This part carries a robot's head and turns it 45° each way, while cables pass up through it. Heights are from the top of the deck.

- Two 6804 bearings, 20 × 32 × 7 mm, sit at 0 to 7 and 27 to 34. Their inner rings are 23.8 mm across outside.
- The housing's lip, bore 29 mm, lies at 34 to 36.
- A crank with a 20 mm bore fills -21 to -9. Its neck reaches up to the lower bearing, and an M4 set screw holds it.
- A yoke sits on top at 57.4. It has a central 18 mm hole, 5 mm deep, and four M3 clearance holes on 24 × 16 mm.
- Seven cables up to 3.2 mm thick pass through. The largest plug is 7.8 × 4.5 mm.

The head puts up to 2.2 N m of bending on the part, and the servo, if it stalls at one end of the turn, about 5 N m of torque. The servo's rod then pulls sideways on the crank with about 340 N, at -26. Dry indoor use; ten a year.

Everything here is concentric, so it is turned from 6061-T6 bar. The plug is 9 mm across its corners, and the seven cables share the way, so the bore is 15 mm. That leaves a 2.5 mm wall under the 20 mm journal. The head's bending gives 2,200 N mm / 537 mm³ = 4 MPa. The rod's pull gives more, at the middle of the lower bearing: 340 N × 29.5 mm / 537 mm³ = 19 MPa. 6061-T6 yields at about 275 MPa, so aluminium has ample reserve.

The journal runs from the foot through both bearings. Above them a 23 mm shoulder rests on the upper inner ring: it stays inside the ring's 23.8 mm, and clears the housing's lip by 3 mm all round. The crank's neck closes the stack from below.

On top, a 36 × 6 mm flange has four M3 threads for the yoke. A spigot 2 mm high and 17.94 mm across centres it, so the screws only clamp. A flat 9.3 mm from the axis takes the set screw, so its point can't raise a burr on the journal and the crank comes off again.

The cables bend and rub at both mouths of the bore as the head turns and nods, and sharp corners would chafe them. Each mouth is therefore rounded to a radius of 1 mm and polished. The spigot's end, 1.17 mm wide inside its chamfer, has room for little more.

CAD program (OpenSCAD, mm):

```openscad
// Neck shaft. Hollow, for the cables. Origin at its foot.

$fn = 96;
eps = 0.01;

SIDES = [1, -1];
FOOT_H = 4;
BASE_T = 3.04;
BASE_TOP = FOOT_H + BASE_T;
POST_L = 108.5;
DECK_T = 3.04;
DECK_Z = BASE_TOP + POST_L;
DECK_TOP = DECK_Z + DECK_T;
TURN_BEARING = [20, 32, 7];  // 6804
RACE_SPACER_L = 20;
HOUSING_SEAT = 2 * TURN_BEARING[2] + RACE_SPACER_L;
SHAFT_BORE = 15;
SHAFT_WAIST = 23;
SHAFT_FLANGE = [36, 6];
SHAFT_PILOT = [18, 2];
SHAFT_FLAT = 9.3;  // from the axis, for the crank's set screw
SHAFT_MOUTH = 1;  // radius at both ends of the bore, polished, so that they don't chafe the cables
CRANK_T = 12;
GIMBAL = [0, 0, 207];
NECK_YOKE_DEPTH = 31;
YOKE_SCREWS = [for (s = SIDES, v = SIDES) [s * 12, v * 8]];
SHAFT_TOP = GIMBAL.z - NECK_YOKE_DEPTH;
BIG_HORN = [15, 18];
CRANK_Z = DECK_Z - BIG_HORN[1];

top = SHAFT_TOP - CRANK_Z;
shoulder = DECK_TOP + HOUSING_SEAT - CRANK_Z;
r = TURN_BEARING[0] / 2;
waist = SHAFT_WAIST / 2;
rim = SHAFT_FLANGE[0] / 2;
pilot = SHAFT_PILOT[0] / 2 - 0.03;
bore = SHAFT_BORE / 2;
under = top - SHAFT_FLANGE[1];
tip = top + SHAFT_PILOT[1];

// A box between two values of x, of y and of z.
module block(xs, ys, zs) {
    translate([xs[0], ys[0], zs[0]])
        cube([xs[1] - xs[0], ys[1] - ys[0], zs[1] - zs[0]]);
}

// Points of a quarter arc, counterclockwise from an angle.
function quarter(centre, radius, from, steps = 16) =
    [for (i = [0:steps]) let (a = from + 90 * i / steps) centre + radius * [cos(a), sin(a)]];

// Turned about Z from its half section (radius, z).
module body() {
    rotate_extrude()
        polygon(concat(
            quarter([bore + SHAFT_MOUTH, SHAFT_MOUTH], SHAFT_MOUTH, 180),
            [
                [r - 0.5, 0], [r, 0.5], [r, shoulder],
                [waist, shoulder], [waist, under],
                [rim, under], [rim, top],
                [pilot, top], [pilot, tip - 0.3], [pilot - 0.3, tip]
            ],
            quarter([bore + SHAFT_MOUTH, tip - SHAFT_MOUTH], SHAFT_MOUTH, 90)
        ));
}

difference() {
    body();
    for (p = YOKE_SCREWS)
        translate([p.x, p.y, under - eps])
            cylinder(r = 1.5, h = SHAFT_FLANGE[1] + 2 * eps);
    block([-10, 10], [SHAFT_FLAT, 12], [2, CRANK_T - 2]);
}
```
